This rail carries the conveyor rollers' rear ends, on the rear face of the chamber's inner wall. Hot ferric chloride, 40 °C, 50 °C in a fault. One per machine, 30 a year.

Datum: first lower roller's axis.

- Lower rollers: 13, pitch 45 mm, z 0, in 11.9 mm bushes.
- Upper rollers: above the last nine, in 15.8 mm bushes; axes rise from z 30.7 to 33.3. Rollers must lift out complete.
- Flat keepers close the top, with M5 thumb screws at x 22.5, 112.5, 247.5, 382.5 and 517.5. Combs on them, behind the rail, hold the last nine lower bushes down, against up to 42 N from the line shaft's gears.
- Wall: M4 threads at x 67.5, 202.5, 337.5, 472.5, z −51 and −29; 9.9 mm dowels at x 112.5 and 427.5, z −40.
- Line shaft: axis z −31.8, geared to every lower roller. Its hangers take M4 screws at x 27.5, 297.5, 517.5, z −52.5 and −43.
- End walls: x −20 and 563.

A jammed roller pushes its bush sideways with about 90 N.

Rollers that lift out whole need slots open at the top. I mill them in 12 mm PVC sheet, which resists the etchant. Even if only half the bush's height bears, a jam presses a slot's side with 90 / (6 x 12) = 1.3 MPa.

Each lower bush lies in a 12 mm slot with a round floor. Above the last nine, the slot widens to 16 mm. The upper bush rests on the two edges where the widths meet, which sets its lowest position without a separate stop.

The top edge does the same for the highest. At z 41.2 it is level with a fully raised upper bush, so a flat keeper ends the lift. Over the first four rollers it drops to z 6.1, just above the lower bushes.

Slots and dowel holes are cut in one set-up. The 4.5 mm screw holes alone would let the rail shift; the dowels keep the rollers square to the board's path.

The rail reaches down to z −59 so that the line shaft's hangers screw to it too. One piece then sets the gears' centre distance. The gears push the lower bushes up in their open slots: the keeper holds down the first four, and the combs the last nine.

The model, in CadQuery:

```python
"""Rear rail. Drawn in x and y, where y is the brief's z; the first lower roller's axis, the brief's datum, is at x 35, y 635."""

import math
import cadquery as cq


def grid(us, vs):
    return [(u, v) for u in us for v in vs]


ROUT_R = 3.5  # inside corners, for a cutter of 6
CLEAR = {3: 3.4, 4: 4.5, 5: 5.5, 6: 6.6}  # holes for screws
PASS = 650
ROLLER_PITCH = 45
ROLLER_D = 30
NIP = (0.7, 3.3)  # between the rollers of a pair, at rest and at the keeper: boards of 0.8 to 3.2
LOWER_X = [35 + ROLLER_PITCH * i for i in range(13)]
BETWEEN_X = [x + ROLLER_PITCH / 2 for x in LOWER_X]
UPPER_X = LOWER_X[4:]
LOWER_Z = PASS - ROLLER_D / 2
UPPER_Z = [PASS + gap + ROLLER_D / 2 for gap in NIP]
RUN = 0.1
SLIDE = 0.2
SLOT_WIDTHS = (12, 16)
BUSH_D, FLOATING_D = SLOT_WIDTHS[0] - RUN, SLOT_WIDTHS[1] - SLIDE
RAIL_TOP, RAIL_STEP = UPPER_Z[1] + FLOATING_D / 2, (184, LOWER_Z + SLOT_WIDTHS[0] / 2 + RUN)  # in the infeed bay, just over the bushes
REAR_RAIL, REAR_RAIL_T = (19, 592, 576, RAIL_TOP), 12
RAIL_SCREWS = grid([BETWEEN_X[i] for i in (1, 4, 7, 10)], (584, 606))
RAIL_DOWELS, DOWEL_D = grid([BETWEEN_X[i] for i in (2, 9)], [595]), 10
KEEPER_SCREWS = [(BETWEEN_X[i], RAIL_STEP[1]) for i in (0, 2)] + [(BETWEEN_X[i], RAIL_TOP) for i in (5, 8, 11)]
HANGER_X = [LOWER_X[0] + 27.5, LOWER_X[6] + 27.5, BETWEEN_X[11]]  # the last gear is turned round, and the hanger between two hubs takes the thrust
HANGER_SCREW_Z = (582.5, 592)
EDGE_THREAD = 14


def tapped_hole(d, pitch=0.7):
    """A blind thread in a sheet's edge, its core drilled three pitches deeper."""
    core, floor = (d - pitch) / 2, EDGE_THREAD + 3 * pitch
    return (
        cq.Workplane("XY")
        .polyline([(0, 0), (d / 2, 0), (d / 2, -EDGE_THREAD), (core, -EDGE_THREAD), (core, -floor), (0, -floor - 0.6 * core)])
        .close()
        .revolve(360, (0, 0, 0), (0, 1, 0))
    )


def slotted_rail(left, right, low, thickness):
    """A rail with open slots: a narrow one for each lower bush, and over it a wider one for the upper bush."""
    (step_x, step_z), (narrow, wide), depth = RAIL_STEP, SLOT_WIDTHS, 2 * ROLLER_D
    rail = (
        cq.Workplane("XY")
        .polyline([(left, low), (right, low), (right, RAIL_TOP), (step_x, RAIL_TOP), (step_x, step_z), (left, step_z)])
        .close()
        .extrude(thickness)
        .edges("|Z and <Y")
        .fillet(6)
        .edges(cq.selectors.NearestToPointSelector((step_x, step_z, thickness / 2)))
        .fillet(ROUT_R)
    )
    ledge = UPPER_Z[0] - math.sqrt(FLOATING_D ** 2 - narrow ** 2) / 2  # where the two slots meet, and the upper bush rests
    for xs, width, floor in ((LOWER_X, narrow, LOWER_Z - BUSH_D / 2), (UPPER_X, wide, ledge + (math.sqrt(wide ** 2 - narrow ** 2) - wide) / 2)):
        slots = (
            cq.Workplane("XY")
            .pushPoints(grid(xs, [floor + depth / 2]))
            .slot2D(depth, width, 90)
            .extrude(thickness)
        )
        rail = rail.cut(slots)
    return rail


left, right, low, _ = REAR_RAIL
rail = slotted_rail(left, right, low, REAR_RAIL_T)

for d, points in ((CLEAR[4], RAIL_SCREWS), (DOWEL_D, RAIL_DOWELS), (4, grid(HANGER_X, HANGER_SCREW_Z))):
    rail = rail.cut(cq.Workplane("XY").pushPoints(points).circle(d / 2).extrude(REAR_RAIL_T))

for x, y in KEEPER_SCREWS:
    rail = rail.cut(tapped_hole(5, 0.8).translate((x, y, REAR_RAIL_T / 2)))

result = rail
```
